Pump and electrics of a battery slab lifter sit on one plate in its cabinet. Places are (x, y) from its middle.

- Cabinet: four M8 bolts at (±105, ±155), with nuts 6.8 high between back wall and plate. The plate enters through a door mouth 249 x 349.
- Pump, 2.7 kg, on buffers with M4 studs: (-14, 43), (-14, 125), (110, 59), (110, 109).
- Rail, M4: (-110, -6), (-42, -6).
- Charger, M4: (98, -133), (98, -11).
- Cable bracket, M4: (50, -122), (50, -110).
- Circuit board, M3 spacers: (-25, -60), (-25, 6), (69, -60), (69, 6).
- Earth screw, M5: (106, 12), on bare conducting metal.
- Back wall: the pump's exhaust leaves by a hose tail at (-80, 122), which stands 24 into the cabinet and takes a hose 14 thick with its clip; a switch lead enters by a gland at (-85, 75). Both must come through the plate.

Nobody can reach behind it once it is fitted. The air may be damp, and the lifter's total mass is limited. 60 a year.

Since nobody can hold a nut behind the plate, every device screws into a thread in the plate itself. That sets the thickness. 4.76 mm gives an M4 screw nearly seven turns; thin cabinet sheet would give fewer than two.

At 240 x 340 with rounded corners it passes the door mouth with about 4.5 to spare on each side, and it still reaches round all four bolts, which get 9 mm holes.

A full plate would weigh 3 kg. Four windows with 10 mm corners, placed between the fixing points, bring it to 1.8 kg. The upper left one also lets the exhaust hose and the switch lead through from the back wall, so it has to stay open there. The strips that remain run from bolt to bolt and under the pump's feet, where the load is.

Mild steel S235 is laser cut with windows and outline, then drilled and tapped. I have it zinc plated instead of painted: the earth terminal needs a conducting face, and paint would fill the small threads.

The part in CadQuery (millimetres):

```python
"""Mounting plate."""

import cadquery as cq

SIDES = (-1, 1)
LIGHT = 4.76
M3 = (3, 0.5, 2.5)
M4 = (4, 0.7, 3.3)
M5 = (5, 0.8, 4.2)
STUD_HOLE = 9
MOUNT_W = 240
MOUNT_H = 340
MOUNT_T = LIGHT
MOUNT_WINDOWS = [(120, 82, (-27, -116)), (76, 110, (-68, 78)), (90, 125, (48, 92)), (76, 66, (22, -27))]  # (width, height, middle)
CAB_BOLTS = [(a * 105, b * 155) for a in SIDES for b in SIDES]
PUMP_AT = (66, 84, 61)
PUMP_FEET = [(-80, -41), (-80, 41), (44, -25), (44, 25)]
RAIL_AT = (-76, -6)
RAIL_PITCH = 68
BOARD_AT = (22, -27)
BOARD_W = 104
BOARD_H = 76
BOARD_HOLES = [(a * (BOARD_W / 2 - 5), b * (BOARD_H / 2 - 5)) for a in SIDES for b in SIDES]
CHARGER_AT = (98, -72)
CHARGER_PITCH = 122
EARTH_AT = (106, 12)
CLAMP_AT = (86, -116)
CLAMP_L = 48
BRACKET_AT, BRACKET_HOLES = (CLAMP_AT[0] - CLAMP_L / 2 - 1, CLAMP_AT[1]), [(-11, s * 6) for s in SIDES]


def panel(width, height, radius, at=(0, 0)):
    return (
        cq.Workplane("XY")
        .pushPoints([at])
        .rect(width, height)
        .extrude(-MOUNT_T)
        .edges("|Z")
        .fillet(radius)
    )


BUFFERS = [(PUMP_AT[0] + x, PUMP_AT[1] + y) for x, y in PUMP_FEET]
RAIL_SCREWS = [(RAIL_AT[0] + s * RAIL_PITCH / 2, RAIL_AT[1]) for s in SIDES]
CHARGER_SCREWS = [(CHARGER_AT[0], CHARGER_AT[1] + s * CHARGER_PITCH / 2) for s in SIDES]
BOARD_POSTS = [(BOARD_AT[0] + x, BOARD_AT[1] + y) for x, y in BOARD_HOLES]
BRACKET_SCREWS = [(BRACKET_AT[0] + x, BRACKET_AT[1] + y) for x, y in BRACKET_HOLES]
MOUNT_M4 = [*BUFFERS, *RAIL_SCREWS, *CHARGER_SCREWS, *BRACKET_SCREWS]

plate = panel(MOUNT_W, MOUNT_H, 5)
for width, height, at in MOUNT_WINDOWS:
    plate = plate.cut(panel(width, height, 10, at=at))

plate = (
    plate
    .pushPoints(CAB_BOLTS).hole(STUD_HOLE)
    .pushPoints([EARTH_AT]).hole(M5[0])
    .pushPoints(MOUNT_M4).hole(M4[0])
    .pushPoints(BOARD_POSTS).hole(M3[0])
)

result = plate
```
